Two syringes on each machine are driven from behind a wall, and this part links screw to plunger. Datum: x 0 in the plane of syringe and screw, y 0 at the wall's front, y to the rear.

The plunger's axis is at y -12; its end rests on the part and takes an M3 screw from below. Wall and drive plate end at y 7.5 and have a slot 11 wide and 81 high for a stroke of 60. The lead screw is at y 34. Its nut has a 10.2 body and a flange with holes on a 16 circle, and is fitted from below. A rail carriage offers its face at y 17.5, with M3 threads at x 14.5 and 29.5, 16 apart in height. A light barrier at x -10, y 19 looks toward +x, with a range of 4, and must see the part at the top of the stroke. The drive can push with 175 N. Acid may drip in front. 80 a year.

Screw and plunger are 46 mm apart, so a push of 175 N makes a couple of 8 N m. The part has to carry that into the rail carriage without flexing, because any flex is a dosing error. I mill it from stainless steel 316 as one piece, 24 high.

The arm through the wall is 9 wide, with 1 mm on each side in the slot, and 10 high, which leaves room in the 81 slot for the 60 stroke. Its root is 25.5 behind the plunger's axis: 175 x 25.5 / 150 mm³ gives 30 MPa, about a seventh of the steel's yield of 205 MPa.

The steel is there for the acid: the arm lies bare under the syringe, and drips would eat into aluminium 6061. 316 is what the plunger has. In it the part weighs 126 g, against 43 g in 6061, and the drive hardly notices the 0.8 N more. Drips must still be wiped off, because acid that draws water attacks 316 too.

Behind the wall the block keeps its full height. A wing 5.5 thick bolts to the carriage with four screws, and a body 16 wide holds the nut in a 10.4 bore, with two M3 threads from below. The body's left flank is at x -8, 2 mm from the light barrier, so the slide needs no separate flag. The plan has 3.2 radii inside, to suit a 6 mm cutter.

The model, in OpenSCAD:

```openscad
// Plunger slide, of stainless steel 316 for the acid. Top face at z = 0.

$fn = 96;
eps = 0.01;

THREAD = 3;    // M3
PITCH = 0.5;
CLEAR = 3.4;
SHEET = 1.5;   // thickness of the wall
MILL_R = 3.2;  // inside corners of milled pieces
TIP_R = 2;
RAIL_TOP = 10;
RAIL_FIX = [15, 16];
SYRINGE_Y = -12;
DRIVE_T = 6;
DRIVE_Y = SHEET + DRIVE_T;
SCREW_Y = 34;
SCREW_D = 10.4;
SLIDE_H = 24;
SLIDE_ARM = [9, 10];
WING_T = 5.5;
NUT_FIX = 8;
S_RAIL_X = 22;

WING_Y = DRIVE_Y + RAIL_TOP;

arm = SLIDE_ARM[0] / 2;
body = 8;
tip = SYRINGE_Y - 6;
wing_end = S_RAIL_X + 12;

// A hole along +z, open at z = 0.
module drill(d, depth) {
    translate([0, 0, -eps])
        cylinder(d = d, h = depth + eps);
}

// Blind threads, with the core hole two pitches deeper.
module tap(thread, pitch, depth) {
    drill(thread, depth);
    drill(thread - pitch, depth + 2 * pitch);
}

module plan() {
    // Rounds the inside corners only.
    offset(r = -MILL_R) offset(delta = MILL_R)
        polygon([
            [-arm, tip + TIP_R], [arm, tip + TIP_R],
            [arm, WING_Y], [wing_end, WING_Y],
            [wing_end, WING_Y + WING_T], [body, WING_Y + WING_T],
            [body, SCREW_Y + 12], [-body, SCREW_Y + 12],
            [-body, WING_Y], [-arm, WING_Y]
        ]);

    // Rounded tip of the arm.
    hull()
        for (s = [-1, 1])
            translate([s * (arm - TIP_R), tip + TIP_R])
                circle(r = TIP_R);
}

module slide() {
    difference() {
        translate([0, 0, -SLIDE_H])
            linear_extrude(height = SLIDE_H)
                plan();

        // Space below the arm.
        translate([-body, tip - eps, -SLIDE_H - eps])
            cube([2 * body, WING_Y - 4 - tip + eps, SLIDE_H - SLIDE_ARM[1] + eps]);

        translate([0, SCREW_Y, -SLIDE_H])
            drill(SCREW_D, SLIDE_H + eps);

        translate([0, SYRINGE_Y, -SLIDE_ARM[1]])
            drill(CLEAR, SLIDE_ARM[1] + eps);

        for (s = [-1, 1])
            translate([0, SCREW_Y + s * NUT_FIX, -SLIDE_H])
                tap(THREAD, PITCH, 8);

        // Screws of the rail's block.
        for (i = [-1, 1], j = [-1, 1])
            translate([S_RAIL_X + i * RAIL_FIX[0] / 2, WING_Y, -SLIDE_H / 2 + j * RAIL_FIX[1] / 2])
                rotate([-90, 0, 0])
                    drill(CLEAR, WING_T + eps);
    }
}

slide();
```
